- Job: carries fibre patch cords round a 90-degree turn. They load its floor or inner side with 20 N and may not bend below 30 mm radius.
- Datums: floor underside (z = 0), the mouth planes, and a centreline of 10 mm straight, 57 mm radius, 10 mm straight.
- Channel: 50 mm wide and 50 high; 54 mm outside at z = 27.
- Joiner at each mouth: catches need openings 30 mm along the mouth by 4.5, 5 mm from it, in mid-floor and in each side at z = 27.
- Lid: rests at z = 52. Skirt inner faces are 27.98 mm from the centreline. Their lips stand in 0.5 mm (bend: 0.2), with 45-degree upper faces meeting the skirt at z = 49.4.
- Lid lugs: four, 1 mm thick, 5 deep, 5 to 17 mm from the mouths, outer faces 25.78 mm from the centreline.
- Lid goes on and off by hand and may not rattle; a palm presses it with 100 N.
- V-0, halogen-free; 20,000 a year.

Openings on three sides, a curved path and 20,000 a year point to injection moulding, in halogen-free PC-ABS V0. The given widths leave 2 mm walls.

The mould opens square to the floor, so the walls lean 0.75 degree, true to size at z = 27. The inner wall keeps a 31.7 mm radius, and 30.5 mm at the top of its bevel, which spares the jackets. The wall openings narrow inward for side slides.

The 47 mm of wall below the lid's catch is a soft spring, so I put a 0.7 mm bead outside each wall top. Its 45-degree underside sits 0.1 mm into the lip's ramp and pulls the lid down. The mould parts at the bead's crest, so it needs no slide.

Notches take the lugs with 0.65 mm to spare, so the wall can lean in the 0.5 mm that the lip asks. They leave 0.9 mm of wall. The ejector marks are sunk 0.15 mm, clear of the cords.

CAD program (CadQuery, mm):

```python
"""Trough."""

from math import degrees, radians, sin, tan
import cadquery as cq

CHANNEL = 50  # inside height, and inside width at the middle of the wall slots
WALL = 2
BEND_R = 32  # cord side of the inner wall; fibre needs 30
LEG = 10
CORNER_R = 3
BEVEL_W, BEVEL_H = 1.2, 2  # cord side of the wall tops
WALL_DRAFT = 0.75
END_DRAFT = 0.5  # end faces
DRAFT = 1  # slots and notches
SLOT_L, SLOT_W, SLOT_EDGE = 30, 4.5, 5
SLOT_R = 0.5  # takes the notch out of the end strips
MARK_D, MARK_PITCH = 8, 39
MARK_DEPTH = 0.15
PLATE = 2
LID_H = 6
SKIRT = 1.3
ROOT_R = 0.5  # inside corners of beads and notches
LUG_H, LUG_T, LUG_EDGE = 5, 1, 5
LUG_L = 12
NOTCH = 1.1  # leaves the lug under 0.5 proud of the wall
LUG_GAP = 0.65  # more than LIP: the tall wall leans in freely as its bead passes the lip
LIP = 0.5  # the lid's lip, on the legs
PLAY = 0.2  # between lip and wall
RAMP = 45  # the catching faces, degrees from the pull
PRELOAD = 0.1  # the bead's ramp is drawn into the lip's: the sprung walls hold the lid down
BEAD_LAND = 0.5
LEAN = tan(radians(WALL_DRAFT))
MID_R = BEND_R + CHANNEL / 2
MID = LEG + MID_R
SLOT_AT = SLOT_EDGE + SLOT_W / 2
SLOT_Z = WALL + CHANNEL / 2
TOP = WALL + CHANNEL
LID_TOP = TOP + PLATE
LID_FOOT = LID_TOP - LID_H
LIP_R = (SKIRT + LIP) / 2
LIP_Z = LID_FOOT + LIP_R
BEAD = PLAY + LIP
RISE = 1 / tan(radians(RAMP))
RAMP_TOP = LIP_Z + LIP * RISE
CREST_Z = RAMP_TOP - PRELOAD / sin(radians(RAMP))
BEAD_FOOT = CREST_Z - BEAD * RISE
DIAGONAL = (1, -1, 0)  # normal of the mirror plane between the legs


def outside(z):
    """Half the trough's outside width at height z."""
    return CHANNEL / 2 + WALL + (z - SLOT_Z) * LEAN


def inside(z):
    """Half the channel's width at height z."""
    return outside(z) - WALL


CREST = outside(BEAD_FOOT) + BEAD  # half the width over the beads, and between the skirts


def corners(z):
    """Selects the corners of a section at height z."""
    return cq.selectors.BoxSelector((-MID, z - 0.01, -1), (MID, z + 0.01, 1))


def outline(points):
    """The face within a closed run of points."""
    return cq.Sketch().face(cq.Wire.makePolygon([cq.Vector(x, z, 0) for x, z in points], close=True))


def elbow(section):
    """A section carried along the first leg, round the bend and along the second leg."""
    start = cq.Workplane("XZ", origin=(MID, LEG, 0)).placeSketch(section)
    leg = start.extrude(LEG)
    bend = start.revolve(90, (-MID_R, 0), (-MID_R, 1))
    return bend.union(leg).union(leg.mirror(DIAGONAL))


def trough_section():
    half = [(outside(0), 0), (outside(BEAD_FOOT), BEAD_FOOT), (CREST, CREST_Z),
            (CREST, CREST_Z + BEAD_LAND), (outside(TOP), TOP), (inside(TOP) + BEVEL_W, TOP),
            (inside(TOP - BEVEL_H), TOP - BEVEL_H), (inside(WALL), WALL)]
    return (
        outline(half + [(-x, z) for x, z in reversed(half)])
        .vertices(corners(0)).fillet(CORNER_R).reset()
        .vertices(corners(WALL)).fillet(CORNER_R - WALL).reset()
        .vertices(corners(BEAD_FOOT)).fillet(ROOT_R).reset()
    )


def wall_slot(side):
    """The first leg's slot in the outer (1) or inner (-1) wall, narrowing toward the cords."""
    plane = cq.Plane((MID + side * outside(TOP), SLOT_AT, SLOT_Z), (0, 1, 0), (-side, 0, 0))
    mouth = cq.Sketch().rect(SLOT_W, SLOT_L).vertices().fillet(SLOT_R).reset()
    return cq.Workplane(plane).placeSketch(mouth).extrude(2 * WALL, taper=DRAFT)


def notch(side):
    """The seat of the lid's lug in the first leg's outer (1) or inner (-1) wall, following it into the bend."""
    radius = MID_R + side * (inside(TOP) + NOTCH - LUG_GAP - LUG_T / 2)
    angle = degrees((LUG_EDGE + LUG_L - LUG_T / 2 - LEG) / radius)
    depth = LUG_H + LUG_GAP
    top = LUG_T / 2 + LUG_GAP
    foot = top - depth * tan(radians(DRAFT))

    section = (
        outline([(-top, 0), (-foot, -depth), (foot, -depth), (top, 0)])
        .vertices(corners(-depth)).fillet(ROOT_R).reset()
    )
    half_section = (
        outline([(0, 0), (0, -depth), (foot, -depth), (top, 0)])
        .vertices(cq.selectors.BoxSelector((foot - 0.01, -depth - 0.01, -1), (foot + 0.01, -depth + 0.01, 1)))
        .fillet(ROOT_R).reset()
    )

    start = cq.Workplane("XZ", origin=(LEG + radius, LEG, TOP))
    straight = start.placeSketch(section).extrude(LEG - LUG_EDGE - LUG_T / 2)
    bend = start.placeSketch(section).revolve(angle, (-radius, 0), (-radius, 1))

    # rounded ends
    near = (
        cq.Workplane("XZ", origin=(LEG + radius, LUG_EDGE + LUG_T / 2, TOP))
        .placeSketch(half_section)
        .revolve(180, (0, 0), (0, -1))
    )
    far = (
        start.placeSketch(half_section)
        .revolve(180, (0, 0), (0, 1))
        .rotate((LEG, LEG, 0), (LEG, LEG, 1), angle)
    )
    return straight.union(bend).union(near).union(far)


# the drafted end faces rise from the two near sides of this block
ends = cq.Workplane("XY").rect(2 * MID, 2 * MID, centered=False).extrude(LID_TOP, taper=END_DRAFT)
trough = elbow(trough_section()).intersect(ends)

floor = cq.Workplane("XY", origin=(MID, SLOT_AT, WALL))
floor_slot = (
    floor.placeSketch(cq.Sketch().rect(SLOT_L, SLOT_W).vertices().fillet(SLOT_R).reset())
    .extrude(-WALL, taper=DRAFT)
)
marks = floor.rarray(MARK_PITCH, 1, 2, 1).circle(MARK_D / 2).extrude(-MARK_DEPTH)

for tool in wall_slot(1), wall_slot(-1), floor_slot, marks, notch(1), notch(-1):
    trough = trough.cut(tool).cut(tool.mirror(DIAGONAL))

result = trough
```
